A 3 mm aluminium cover over a robot's drive sprocket has to stand off the steel side plate behind it, because a screw head 4.4 mm high lies between them. M8 screws pass through 9 mm holes in cover and plate, with one of these pieces at each of three places a side, and may clamp with 15 kN. A skirt further out limits the gap to 12 mm. Mud and spray reach the place. With six on each robot, 1,800 are used a year.

The gap must clear a 4.4 mm head and stay below 12 mm. A length of 7 mm leaves 2.6 mm over the head, enough for a cover that is not quite flat, and keeps the cover close in.

A plain ring is all the job needs. It is turned and parted off 6061-T6 bar, and anodised because it sits wet between painted plates.

The 8.5 mm bore keeps it centred on the M8 screw. The outside is 18 mm, so that it bears well beyond the 9 mm holes: between 9 and 17.4 mm, inside the chamfers, there are 174 mm², and 15 kN gives 86 MPa. The soft aluminium cover bears that without a dent. Both ends have the same 0.3 mm chamfers, so it can go on either way round.

The part in CadQuery (millimetres):

```python
"""Cover spacer."""

import cadquery as cq

COVER_GAP = 7

bore = 8.5
outside = 18
length = COVER_GAP

result = (
    cq.Workplane("XY")
    .circle(outside / 2)
    .circle(bore / 2)
    .extrude(length)
    .faces("<Z or >Z")
    .edges()
    .chamfer(0.3)
)
```
